Track rollers run in an open slot in the side plate of a crane's head, at eye level. Your part covers the slot on the near side, against fingers and metal dust.

Datum: the slewing axis for lengths, forward positive, and the head's underside for heights. The slot runs from −195 to 195 mm and from 258.5 to 341.5 mm high. The plate's front edge is at 210; its gabled top rises from 355 mm there to a peak of 502 at −53, then falls to 397 at −198. Another moving roller needs everything behind −222. M6 threads are at (−170, 385), (−53, 470) and (130, 373).

Bolt heads pass in the slot, 6.4 mm proud of the plate. A counterweight bar swings past 30 mm from it. 120 a year.

The cover has to fit between bolt heads 6.4 mm proud of the plate and a bar 30 mm away. I make it a shallow tray, 12 mm deep. In 2 mm sheet its inside stands 10 mm off the plate, which clears the heads by 3.6 mm and leaves the bar plenty.

All five edges are folded in until they meet the plate, so fingers can't get in from the side and little dust does, and the large flat face stays stiff. It reaches from −210 to 209 mm and starts at 255, just below the slot. The top follows the plate's gable 1 to 2 mm inside its edge.

Three 6.6 mm holes match the threads; the screws will need 10 mm spacers behind the sheet, or they would pull it in. DC01 folds well at a 2 mm radius. Laser, press brake and paint are all it takes.

The model, in build123d:

```python
"""Near cover, seen from inside the head: x runs backward from the slewing axis, y up from the head's underside,
and z from the cover's outer face in to the plate, which is at 12."""

from build123d import *

UP = (0, 0, 1)
NOSE_X = 210
NOSE_HIGH = 355
GABLE = (-53, 502)
VALLEY = 397
COVER_T, COVER_H, COVER_LOW, COVER_REAR = 2, 12, 255, -210
COVER_SCREWS = [(-170, 385), (-53, 470), (130, 373)]


def facing(at, way, x_dir=None):
    return Plane(origin=at, x_dir=x_dir, z_dir=way).location


def cutters(holes):
    """What drill, tap, reamer and countersink take out."""
    solids = []
    for h in holes:
        r = h.get("ream", h["d"]) / 2
        mouth = [(r, 0)]
        if "tap" in h:
            mouth = [(h["tap"] / 2, 0), (h["tap"] / 2, h["tap_depth"]), (r, h["tap_depth"])]
        elif "countersink" in h:
            mouth = [(h["countersink"] / 2, 0), (r, h["countersink"] / 2 - r)]
        with BuildPart() as tool:
            with BuildSketch(Plane.XZ):
                Polygon((0, 0), *mouth, (r, h["depth"] - 0.6 * r), (0, h["depth"]), align=None)
            revolve(axis=Axis.Z)
        solids.append(facing(h["at"], h["along"]) * tool.part.solid())
    return solids


def panel(outline, *openings):
    """A polygon with round openings, each (d, places)."""
    with BuildSketch() as s:
        Polygon(*outline, align=None)
        for d, places in openings:
            with Locations(*places):
                Circle(d / 2, mode=Mode.SUBTRACT)
    return s.sketch


def fold_lines(outline, edges, relief=0):
    """The edges of an anticlockwise outline at which bends begin, drawn back from the corners."""
    ends = [(Vector(outline[k]), Vector(outline[(k + 1) % len(outline)])) for k in edges]
    return [(a + (b - a).normalized() * relief, b - (b - a).normalized() * relief) for a, b in ends]


def folded(web, lines, t, r, height, holes=()):
    """A flat web with square flanges bent up along these lines."""
    with BuildPart() as p:
        extrude(web, t, dir=UP)
        for a, b in lines:
            with BuildSketch(Plane(origin=b, x_dir=(b - a).cross(Vector(UP)), z_dir=a - b)):
                with BuildLine():
                    CenterArc((0, r + t), r + t, -90, 90)
                    Polyline((r + t, r + t), (r + t, height), (r, height), (r, r + t))
                    CenterArc((0, r + t), r, -90, 90)
                    Line((0, t), (0, 0))
                make_face()
            extrude(amount=(b - a).length, dir=(a - b).normalized())
        if holes:
            add(cutters(holes), mode=Mode.SUBTRACT)
    return p.part


def cover_sheet(hand):
    """hand is 1 for the far cover and -1 for its mirror image."""
    edge = 2 * COVER_T
    outline = [(COVER_REAR + edge, COVER_LOW + edge), (NOSE_X - edge - 1, COVER_LOW + edge), (NOSE_X - edge - 1, NOSE_HIGH - edge),
               (GABLE[0], GABLE[1] - edge - 3), (COVER_REAR + edge, VALLEY - edge - 8)]
    outline = [(hand * x, h) for x, h in outline][::hand]
    web = panel(outline, (6.6, [(hand * x, h) for x, h in COVER_SCREWS]))
    return web, fold_lines(outline, range(len(outline)), COVER_T), COVER_T, COVER_T, COVER_H


result = folded(*cover_sheet(-1))
```
